We need the front end of a robot forearm, which holds a bending wrist between two arms and houses the wrist's two drives. The bend axis lies 392 mm ahead of the joint with the forearm tube, where six M8 screws sit at (±42, 38), (±40, -6), (±34, -56) and two 6 mm dowels at (±44, -30) from the roll axis. The wrist is up to 140 mm wide between the arms and swings +90/-135°. On the right it hangs on a reducer with a 66 mm body and eight M4 on 77 mm, seated 48 mm from the centre; on the left on a 65 mm bearing, 7 mm wide, 73 mm out. Two motors, 40 mm square and 120 mm long, drive by 8 mm belts, at 301 and 218 mm centre distance. A torch cable in a 41 mm liner enters on the roll axis. The motors' leads come from the tube through an M20x1.5 gland, 10 mm right of the roll axis and 40 mm above it. To set the bend axis to zero, a 4 mm gauge pin passes through the left arm into the wrist, 44 mm ahead of the bend axis and 26 mm below it. Payload is 10 kg, in spatter; 2,000 a year.

The part joins a motor bay, two belt channels and two bearing seats, so it is a casting: A356 in sand, lying on its side, with one core between the prongs and one for the motor bay.

The motors are 120 mm long and the fork is 180 mm wide, so they lie crosswise, one behind the other, and face opposite ways. Each prong then carries one belt in a channel 13 mm deep, open to the outside for fitting and closed by a cover. The belt stands 2 mm past the prong's face and the pulleys' screws 7.5 mm, so the cover is hollow, 8.5 mm deep inside.

The prongs stand 142 mm apart. The bridge between them ends 184 mm behind the bend axis, which leaves room for the wrist and the cable to swing. The cable enters by a 46 mm hole and drops out below the closed bay, so it never touches the motors.

The reducer fixes the wrist sideways. The left bearing's seat is therefore 0.8 mm longer than the bearing, and heat cannot jam the two against each other.

Four joint screws are reached from the open underside, and the upper two through 14 mm holes in the bridge.

CAD program (build123d, mm):

```python
"""Fork. x runs forward along the roll axis, y to the robot's left, z up; the joint with the forearm tube is at x = 690, the bend axis at x = 1082."""

import math
from functools import cache
from typing import NamedTuple
from build123d import *

SHOULDER_X, SHOULDER_Z = 150, 505
LOWER_ARM = 760
ELBOW_RISE = 200
FOREARM = 1082
X, Y, Z = Vector(1, 0, 0), Vector(0, 1, 0), Vector(0, 0, 1)
CUT = Mode.SUBTRACT
STOCK = 2.5
DRAFT = 1.2
LEAD_IN = 0.5
THIN = 1.9
SHEET = 3.04
PITCH = {3: 0.5, 4: 0.7, 5: 0.8, 6: 1, 8: 1.25, 10: 1.5, 12: 1.75, 16: 2}
CLEARANCE = {3: 3.4, 4: 4.5, 5: 5.5, 6: 6.6, 8: 9, 10: 11, 12: 13.5, 16: 18}
HEAD = {3: 5.5, 4: 7, 5: 8.5, 6: 10, 8: 13, 10: 16, 12: 18, 16: 24}  # ISO 4762


def level(z, x=0, y=0):
    """A plane that looks up; sketches on it are in x and y."""
    return Plane((x, y, z), X, Z)


def side(y, x=0, z=0):
    """A plane that looks to the robot's right; sketches on it are in x and z."""
    return Plane((x, y, z), X, -Y)


def across(x, y=0, z=0):
    """A plane that looks forward; sketches on it are in y and z."""
    return Plane((x, y, z), Y, X)


def flipped(plane):
    return Plane(plane.origin, plane.x_dir, -plane.z_dir)


def polar(radius, angle):
    return radius * math.cos(math.radians(angle)), radius * math.sin(math.radians(angle))


def spots(plane, *points):
    return [plane.from_local_coords(p) for p in points]


def ring(plane, diameter, count, start=0):
    return spots(plane, *(polar(diameter / 2, start + 360 * k / count) for k in range(count)))


class Bore(NamedTuple):
    """A round cut from at along way. kind: drill, tap, ream, spot (flat-bottomed), face (a milled face or relief), back (a screw's seat behind a flange) or seat (H7, with a lead-in)."""
    at: Vector
    way: Vector
    d: float
    depth: float
    kind: str = "drill"
    pitch: float = 0


class Flat(NamedTuple):
    """A milled face: what stands up to height above a round-cornered rectangle on the plane."""
    plane: Plane
    length: float
    width: float
    radius: float
    height: float = 5


class Bolts(NamedTuple):
    """Screws that go in along way at spots on a joint's face. grip: from that face back to the heads; sunk: depth of the counterbores."""
    size: int
    length: int
    spots: list
    way: Vector
    grip: float
    sunk: float = 0

    def clear(self):
        seats = [p - self.way * self.grip for p in self.spots]
        sunk = [Bore(p - self.way * self.sunk, self.way, HEAD[self.size] + 1, self.sunk, "spot") for p in seats if self.sunk]
        return sunk + [Bore(p, self.way, CLEARANCE[self.size], self.grip) for p in seats]

    def tapped(self, depth=None):
        depth = depth or math.ceil(self.length - self.grip + 2 * PITCH[self.size])
        return [Bore(p, self.way, self.size, depth, "tap", PITCH[self.size]) for p in self.spots]


def facing(plane, d, height=5):
    return Bore(plane.origin + plane.z_dir * height, -plane.z_dir, d, height, "face")


def seat(plane, d, depth, kind="seat"):
    return Bore(plane.origin, -plane.z_dir, d, depth, kind)


def machine(*cuts):
    """Takes holes, seats and flats out of the piece being built."""
    for kinds in (("flat", "face", "back"), ("seat",), ("spot",), ("drill",), ("tap", "ream")):
        tools = []
        for cut in (c for c in cuts if getattr(c, "kind", "flat") in kinds):
            if isinstance(cut, Flat):
                tools.append(Solid.extrude(cut.plane * rounded(cut.length, cut.width, cut.radius), cut.plane.z_dir * cut.height))
                continue
            r, profile = cut.d / 2, [(cut.d / 2, 0), (cut.d / 2, cut.depth)]
            if cut.kind == "seat":
                profile[:1] = [(r + LEAD_IN, 0), (r, LEAD_IN)]
            if cut.kind == "tap":  # the tap drill goes three pitches deeper
                core = round(cut.d - cut.pitch + 0.01, 1) / 2
                profile += [(core, cut.depth), (core, cut.depth + 3 * cut.pitch)]
            tools.append(turned([(0, 0), *profile, (0, profile[-1][1])], Plane(cut.at, z_dir=cut.way)))
        for batch in [[tool] for tool in tools] if "flat" in kinds else filter(None, [tools]):
            add(batch, mode=CUT)


def joined(arcs):
    """The face inside corners and arcs, each given by its points, with straight lines between them."""
    edges = []
    for arc, following in zip(arcs, arcs[1:] + arcs[:1]):
        if len(arc) == 3:
            edges.append(Edge.make_three_point_arc(*arc))
        if (following[0] - arc[-1]).length > 1e-6:
            edges.append(Edge.make_line(arc[-1], following[0]))
    face = Face(Wire(edges))
    return face if face.normal_at().Z > 0 else -face


def outline(*points):
    """A sketch through corners (x, y) or (x, y, radius)."""
    arcs = []
    for before, point, after in zip(points[-1:] + points[:-1], points, points[1:] + points[:1]):
        p, radius = Vector(*point[:2]), sum(point[2:])
        a, b = (Vector(*before[:2]) - p).normalized(), (Vector(*after[:2]) - p).normalized()
        half = math.radians(a.get_angle(b)) / 2
        arcs.append([p + a * radius / math.tan(half), p + (a + b).normalized() * radius * (1 / math.sin(half) - 1), p + b * radius / math.tan(half)] if radius else [p])
    return joined(arcs)


def rounded(length, width, radius=0, x=0, y=0):
    return outline(*((x + i * length / 2, y + j * width / 2, radius) for i, j in ((-1, -1), (1, -1), (1, 1), (-1, 1))))


def wrapped(circles, inset=0):
    """A sketch drawn anticlockwise like a belt round circles (x, y, radius); a negative radius is a hollow."""
    circles = [(Vector(x, y), r - inset) for x, y, r in circles]
    normals = [math.degrees(math.atan2((q - p).Y, (q - p).X) - math.acos((r - s) / (q - p).length)) for (p, r), (q, s) in zip(circles, circles[1:] + circles[:1])]
    arcs = []
    for (centre, r), start, end in zip(circles, normals[-1:] + normals[:-1], normals):
        sweep = (end - start) % 360 - 360 * (r < 0)
        arcs.append([centre + Vector(*polar(r, start + sweep * f)) for f in (0, 0.5, 1)])
    return joined(arcs)


def turned(profile, plane=Plane.XY):
    """A profile of (radius, height) or (radius, height, fillet), revolved about the plane's normal."""
    return plane * Solid.revolve(Plane.XZ * outline(*profile), 360, Axis.Z)


def boss(plane, d, height, edge=0, draft=DRAFT):
    """A round boss that stands on the plane."""
    return turned([(0, 0), (d / 2, 0), (d / 2 - height * math.tan(math.radians(draft)), height, edge), (0, height)], plane)


def pad(plane, sketch, height, edge=0, draft=DRAFT):
    """A sketch drawn up from the plane with draft, its far edge rounded."""
    with BuildPart() as part:
        extrude(sketch, height, taper=draft)
        if edge:
            fillet(part.faces().sort_by(Axis.Z)[-1].edges(), edge)
    return plane * part.part.solid()


def slab(plane, sketch, above, below, edge=0, draft=DRAFT):
    """A sketch drawn both ways from a parting plane."""
    with BuildPart() as part:
        add(pad(plane, sketch, above, edge, draft))
        add(pad(plane, sketch, below, edge, draft).mirror(plane))
    return part.part


def flowing(rows, plane, parting=0, wall=0, step=25):
    """A smooth body along the plane's x through rows (x, y0, y1, z0, z1, corner radius at z0, at z1), with draft from z = parting; with wall, the room inside."""
    rates = [[(v - u) / (b[0] - a[0]) for u, v in zip(a, b)] for a, b in zip(rows, rows[1:])]
    slopes = [rates[0], *([2 * p * q / (p + q) if p * q > 0 else 0 for p, q in zip(a, b)] for a, b in zip(rates, rates[1:])), rates[-1]]
    count, wires = round((rows[-1][0] - rows[0][0]) / step), []
    for i in range(count + 1):
        x = rows[0][0] + (rows[-1][0] - rows[0][0]) * i / count
        k = max(n for n in range(len(rows) - 1) if rows[n][0] <= x)
        h = rows[k + 1][0] - rows[k][0]
        t = (x - rows[k][0]) / h
        _, y0, y1, z0, z1, r0, r1 = ((1 + 2 * t) * (1 - t) ** 2 * a + t * (1 - t) ** 2 * h * p + t * t * (3 - 2 * t) * b + t * t * (t - 1) * h * q for a, b, p, q in zip(rows[k], rows[k + 1], slopes[k], slopes[k + 1]))
        y0, y1, z0, z1, r0, r1 = y0 + wall, y1 - wall, z0 + wall, z1 - wall, max(r0 - wall, 4), max(r1 - wall, 4)
        low, high = (abs(z - parting) * math.tan(math.radians(1.5 * DRAFT)) for z in (z0, z1))
        section = outline((y0, parting), (y0 + low, z0, r0), (y1 - low, z0, r0), (y1, parting), (y1 - high, z1, r1), (y0 + high, z1, r1))
        wires.append(plane * (across(x) * section.outer_wire()))
    return Solid.make_loft(wires)


def belt_centres(small, large, teeth):
    """Distance between two pulleys under a toothed belt, from the three tooth counts."""
    free, step = (teeth - (small + large) / 2) * BELT_PITCH, (large - small) * BELT_PITCH / math.pi
    return (free + math.sqrt(free ** 2 - 2 * step ** 2)) / 4


PILOT_PLAY = 0.02
BELT_PITCH = 3
B_BELT = (24, 40, 233)
T_BELT = (16, 60, 184)
SWITCH_PAD = 148
RIM_UNDER = 157
TAB_Y = -56
NECK_NEAR = 42
BARREL_R = 77
BARREL_FRONT = 272
FOREARM_PLANE = Plane((0, 0, 0), X, -Y)
ROLL_FLANGE_FRONT = 308
TUBE_END = 690
ROOT_ROWS = [(684, -85, 63, -78, 78, 32, 32), (702, -84, 63, -78, 78, 30, 30), (735, -60, 62, -76, 76, 22, 22), (790, -24, 60, -74, 74, 14, 14)]
LINER_HOLE = 46
FORK = [(716, -10, 18), (820, -1029, -1000), (FOREARM, 0, 56), (870, -925, 1000), (716, 57, 18)]
FORK_FACE, FORK_GAP, FORK_RIM, BELT_FLOOR, MOTOR_SEAT, ROOT_WALL, BRIDGE_FRONT = 90, 71, 10.5, 77, 75, 708, 898  # face, gap, belt floor and motor seat are half widths
FORK_BOLTS = Bolts(8, 35, spots(across(TUBE_END), *((s * y, z) for s in (1, -1) for y, z in ((42, 38), (40, -6), (34, -56)))), -X, ROOT_WALL - TUBE_END)
FORK_DOWELS = spots(across(TUBE_END), (-44, -30), (44, -30))
COVER_SPOTS = [(722, 69), (830, 69), (940, 66.5), (1036, 56), (1132.5, 0), (1036, -44), (940, -30), (830, -23), (722, -22)]
COVER_BOLTS = {s: Bolts(4, 12, spots(side(s * FORK_FACE), *COVER_SPOTS), Y * -s, 4) for s in (-1, 1)}
WRIST_MOTOR_Z = 44
GLAND_Y = -10
GLAND_Z = 40
B_MOTOR = Plane((FOREARM - math.sqrt(belt_centres(*B_BELT) ** 2 - WRIST_MOTOR_Z ** 2), -MOTOR_SEAT, WRIST_MOTOR_Z), -X, -Y)
T_MOTOR = Plane((FOREARM - math.sqrt(belt_centres(*T_BELT) ** 2 - WRIST_MOTOR_Z ** 2), MOTOR_SEAT, WRIST_MOTOR_Z), -X, Y)
MOTOR_PLATE_SLOTS = [(46, -9), (46, 9), (-29, 0)]
MOTOR_PLATE_BOLTS = {a: Bolts(4, 12, spots(m, *MOTOR_PLATE_SLOTS), -m.z_dir, SHEET) for a, m in (("B", B_MOTOR), ("T", T_MOTOR))}
B_FLANGE_Y = -48
B_BODY = 66
B_FLANGE = 86
B_CASE_BOLTS = Bolts(4, 14, ring(side(B_FLANGE_Y, FOREARM), 77, 8, 22.5), Y, 7)
B_BEARING, B_BEARING_Y, B_FLOAT = (50, 65, 7), 73, 0.4  # the reducer locates the wrist; this bearing's outer ring floats each way in its seat
RETAINER_Y = B_BEARING_Y + B_BEARING[2] + B_FLOAT
RETAINER_BOLTS = Bolts(3, 8, ring(side(RETAINER_Y, FOREARM), 75, 4), -Y, THIN)
TRUNNION_Y = 68
HEAD_FRONT = 89
S_ZERO, L_ZERO, U_ZERO, B_ZERO = Vector(-208, -66, 0), Vector(-6, 0, 147), Vector(-28, 0, -111), Vector(44, 0, -26)
ZERO_HOLES = {name: [Bore(at, way, d, depth, "ream") for at, way, d, depth in holes] for name, holes in {
    "Base": [(S_ZERO + Z * SWITCH_PAD, -Z, 6, 8)],
    "Turret": [(S_ZERO + Z * RIM_UNDER, Z, 6, 26), (L_ZERO + Vector(SHOULDER_X, TAB_Y - 16, SHOULDER_Z), Y, 6, 32)],
    "Lower arm": [(L_ZERO + Y * -79, -Y, 6, 8), (U_ZERO + Vector(0, -46, LOWER_ARM), -Y, 6, 8)],
    "Elbow housing": [(U_ZERO - Y * NECK_NEAR, Y, 6, NECK_NEAR), (Vector(BARREL_FRONT - 9, 0, ELBOW_RISE + BARREL_R), -Z, 4, 7)],
    "Roll flange": [(Vector(ROLL_FLANGE_FRONT - 7, 0, BARREL_R - 1), -Z, 4, 6)],
    "Fork": [(B_ZERO + Vector(FOREARM, FORK_FACE, 0), -Y, 4, FORK_FACE - FORK_GAP)],
    "Wrist body": [(B_ZERO + Y * (TRUNNION_Y + 1), -Y, 4, 6), (Vector(HEAD_FRONT, 24, -63), -X, 4, 6)]}.items()}


@cache
def fork_skin():
    half = FORK_FACE + STOCK
    with BuildPart() as skin:
        add(slab(side(0), wrapped(FORK, -2), half, half))
        add(flowing(ROOT_ROWS, FOREARM_PLANE, step=13))
        split(bisect_by=across(TUBE_END - STOCK))
        channel = pad(side(half), wrapped(FORK, FORK_RIM), half - BELT_FLOOR, 2, 2)  # a belt runs in each prong
        add([channel, channel.mirror(side(0))], mode=CUT)
        add(boss(flipped(side(BELT_FLOOR - 1, FOREARM)), 85, 6))
        add(boss(flipped(side(-BELT_FLOOR - 1, FOREARM)), B_FLANGE - 3, BELT_FLOOR + B_FLANGE_Y - 1, 2), mode=CUT)
    return skin.part


def torch_way(wall=0):
    r, end = LINER_HOLE / 2 + wall, ROOT_WALL + 26
    return turned([(0, TUBE_END - 4), (r, TUBE_END - 4), (r, ROOT_WALL + 2), (13 + wall, end), (0, end)], across(0))


@cache
def fork_room():
    """Between the prongs, under the bridge, and the motors' bay."""
    with BuildPart() as room:
        extrude(level(-100) * outline((BRIDGE_FRONT, -FORK_GAP, 24), (1160, -FORK_GAP), (1160, FORK_GAP), (BRIDGE_FRONT, FORK_GAP, 24)), 190)
        add(boss(flipped(side(-FORK_GAP - 1, FOREARM)), 108, FORK_GAP - 39.5, 5), mode=CUT)  # houses the bend reducer
        extrude(side(64) * rounded(BRIDGE_FRONT - 8 - ROOT_WALL, 48, 5, (BRIDGE_FRONT - 8 + ROOT_WALL) / 2, WRIST_MOTOR_Z + 1), 128)
        add(torch_way(6), mode=CUT)  # a hump in the bay's floor
        extrude(across(ROOT_WALL) * outline((-54, -100), (54, -100), (52, 15, 14), (-52, 15, 14)), BRIDGE_FRONT - ROOT_WALL + 30)
        for motor in (B_MOTOR, T_MOTOR):
            extrude(motor.offset(-14) * rounded(56, 42, 3, 6), 20)
        extrude(side(BELT_FLOOR + 4) * rounded(84, 38, 6, 758, WRIST_MOTOR_Z), 20)  # hand hole for the plugs
        add(torch_way())
    return room.part


FORK_ACCESS = [Vector(BRIDGE_FRONT, p.Y, p.Z) for p in FORK_BOLTS.spots if p.Z > 20]  # a driver reaches the upper screws here
FORK_TOOLING = [Bore(Vector(x, s * BELT_FLOOR, -5), Y * -s, 8, 26) for s in (1, -1) for x in (790, 1005)]  # hold it on the mill and are plugged
FORK_CUTS = [
    *[Flat(plane, 500, 170, 31.5, 3) for plane in (side(-FORK_FACE, 918, 10), flipped(side(FORK_FACE, 918, 10)))],
    facing(flipped(across(TUBE_END, 0, -11)), 210),
    *[Flat(motor.shift_origin(motor.from_local_coords((6, 0))), 104, 44, 5, 17) for motor in (B_MOTOR, T_MOTOR)],
    seat(side(-BELT_FLOOR - 1, FOREARM), B_FLANGE + 2, BELT_FLOOR + 1 + B_FLANGE_Y, "face"), seat(side(B_FLANGE_Y, FOREARM), B_BODY, 9),
    facing(flipped(side(RETAINER_Y, FOREARM)), 88, 14), seat(flipped(side(RETAINER_Y, FOREARM)), B_BEARING[1] + PILOT_PLAY, B_BEARING[2] + 2 * B_FLOAT), seat(flipped(side(B_BEARING_Y - B_FLOAT, FOREARM)), 60, 3, "face"), *ZERO_HOLES["Fork"],
    *FORK_TOOLING, *FORK_BOLTS.clear(), *[Bore(p, X, 6.03, 8, "ream") for p in FORK_DOWELS], Bore(Vector(TUBE_END, GLAND_Y, GLAND_Z), X, 20, ROOT_WALL - TUBE_END, "tap", 1.5), *[Bore(p, -X, 14, 9) for p in FORK_ACCESS],
    *[hole for bolts in COVER_BOLTS.values() for hole in bolts.tapped()], *[hole for bolts in MOTOR_PLATE_BOLTS.values() for hole in bolts.tapped()], *B_CASE_BOLTS.tapped(), *RETAINER_BOLTS.tapped(RETAINER_Y - FORK_GAP),
]

with BuildPart() as fork:
    add(fork_skin())
    add(fork_room(), mode=CUT)
    machine(*FORK_CUTS)

result = fork.part
```
